- The bottom of a sheet-steel operator's desk. It joins the desk to its post and carries the handle by which the console is pushed about on castors.
- Datum: the middle of the desk's width, on the post's centre line from front to back.
- The desk's 2 mm skin and sides leave a space 606 mm wide, from 250 mm in front of the datum to 125 mm behind.
- The post's flange is 180 mm square and 12 mm thick, centred 18 mm to the right. It has four tapped M8 holes on a 140 mm square and a 60 mm cable opening.
- The handle has two tapped M8 ends, 275 mm to either side and 215 mm in front. Its grip hangs 110 mm below.
- Allow for a 200 N push on the handle.
- Indoors, wiped down often; 20 a year.

Everything that loads the desk passes through this plate to a flange only 180 mm square, so it is thicker than the 2 mm skin round it. I take 4 mm S235.

A 200 N push, 110 mm below the plate, bends it with 22 N m. Spread over the full 606 mm that is 14 N/mm², but it all has to pass into the flange: over its 180 mm alone it is 46 N/mm². It will be higher close to the handle's two screws, but there is ample room below yield, at 235 N/mm².

The plate fills the space between skin and sides, 606 x 375 mm, so its front and side edges can be welded to them without bent flanges. It stays flat: one laser cut makes the outline, the 60 mm cable hole and six 9 mm screw holes. Flange and handle hold the threads, so nothing needs tapping. It is powder-coated with the desk after welding.

The part in CadQuery (millimetres):

```python
"""Desk floor. The desk's front is toward -Y: "back" below is the plate's front edge, and "front" its rear one."""

import cadquery as cq

CLEAR = {3: 3.4, 4: 4.5, 5: 5.5, 6: 6.6, 8: 9, 10: 11, 12: 13.5, 16: 17.5}  # clearance holes

CONSOLE = (-2155, -70)  # on the floor, under the post
DESK = (CONSOLE[0] - 18, CONSOLE[1])
DESK_WIDTH, DESK_SHEET, DESK_UNDER = 610, 2, 948
DESK_OUTLINE = [(125, 1489), (88, 1489), (-12, 1128), (-252, 1035), (-252, DESK_UNDER), (125, DESK_UNDER)]  # y, z
HANDLE_X, HANDLE_Y = 275, -215
POST_SCREWS = [(x, y) for x in (-70, 70) for y in (-70, 70)]


def make_desk_floor():
    back, front = DESK_OUTLINE[4][0] + DESK_SHEET, DESK_OUTLINE[5][0]
    here = (CONSOLE[0] - DESK[0], CONSOLE[1] - DESK[1])
    screws = [(here[0] + x, here[1] + y) for x, y in POST_SCREWS]
    handles = [(-HANDLE_X, HANDLE_Y), (HANDLE_X, HANDLE_Y)]
    return (
        cq.Workplane("XY")
        .moveTo(0, (back + front) / 2)
        .rect(DESK_WIDTH - 2 * DESK_SHEET, front - back)
        .pushPoints([here])
        .circle(60 / 2)
        .pushPoints(screws + handles)
        .circle(CLEAR[8] / 2)
        .extrude(4)
    )


result = make_desk_floor()
```
